Behind the screen of a handheld tester we need one piece that holds the display in, carries the main board and spreads heat. Datum is the middle of the case's front face, x right, z up, depths to the rear.

The display is 184 x 114 mm, centred on (-12, -1.5), its back 8 mm deep; foam 1.5 mm thick presses on it. Six bosses end at 9 mm depth, for 2.2 mm screws: (-109, -52), (-109, 50), (-17, -62), (76, -62), (10, 58.5), (58, 58.5). The board's face is at 13 mm, on clinched M3 standoffs that need 4.2 mm holes: (8, -46), (62, -46), (8, 38), (70, 42), (-98, ±38), (-42, ±38). The display's ribbon goes rearward through the board's slot, 25 x 4 mm at (-24.5, 42).

Soft pads, 30 x 30 mm, bring up to 3 W each at (-36, 0) and (35, -30). The whole instrument has a tight mass limit. 5,000 a year.

All six bosses end at one depth, so the frame can be a flat plate with no bends. I make it from 1 mm aluminium 5052, laser cut. Aluminium spreads the heat from the two pads, and the plate weighs about 57 g; the same in steel would be about 165 g.

The plate is 187 x 114 mm and covers the display's back. It lies 1 mm behind the display, which squeezes the 1.5 mm foam by a third. Six tabs, 6 mm wide, reach out to the screws, with 2.7 mm holes that leave 1.65 mm of metal at each side. Eight 4.2 mm holes take the standoffs. A rounded slot of 25 x 4 mm matches the board's, so the ribbon runs straight through. Outer corners are rounded by 1 mm. Everything is one cut outline, with no press tool to pay for.

CAD program (CadQuery, mm):

```python
"""Display frame, drawn flat.

x is as in the brief, but y points down: a place (x, z) is drawn at (x, -z).
z points to the rear, from the plate's front face at 9 mm depth.
"""

import math
import cadquery as cq

SMALL_CLEAR = 2.7
SCREEN = (-12, -1.5)
LCD_W = 184
LCD_H = 114
FRAME_T = 1
FRAME_TAB = 6
FRAME_SCREWS = [(-109, -52), (-109, 50), (-17, -62), (76, -62), (10, 58.5), (58, 58.5)]  # the screw heads clear the legs of the sockets on the main board
FLEX_SLOT, FLEX_SLOT_W, FLEX_SLOT_H = (-24.5, 42), 25, 4
OTDR = (-70, 0)
OTDR_SCREWS = [(OTDR[0] + i * 28, k * 38) for i in (-1, 1) for k in (-1, 1)]
MAIN_SCREWS = [(8, -46), (62, -46), (8, 38), (70, 42)]


def flat(places):
    return [(x, -z) for x, z in places]


left = SCREEN[0] - LCD_W / 2
side_tabs = [(x + 3, y) for x, y in flat(FRAME_SCREWS) if x < left]
edge_tabs = [(x, y - math.copysign(3, y)) for x, y in flat(FRAME_SCREWS) if x >= left]

frame = (
    cq.Workplane("XY")
    .pushPoints(flat([SCREEN]))
    .rect(LCD_W + 3, LCD_H)
    .extrude(FRAME_T)
    .pushPoints(side_tabs)
    .rect(FRAME_TAB + 6, FRAME_TAB)
    .extrude(FRAME_T)
    .pushPoints(edge_tabs)
    .rect(FRAME_TAB, FRAME_TAB + 6)
    .extrude(FRAME_T)
    .edges("|Z")
    .fillet(1)
)
frame = (
    frame.pushPoints(flat(FRAME_SCREWS))
    .circle(SMALL_CLEAR / 2)
    .cutThruAll()
    .pushPoints(flat(MAIN_SCREWS + OTDR_SCREWS))
    .circle(2.1)
    .cutThruAll()
    .pushPoints(flat([FLEX_SLOT]))
    .slot2D(FLEX_SLOT_W, FLEX_SLOT_H)
    .cutThruAll()
)

result = frame
```
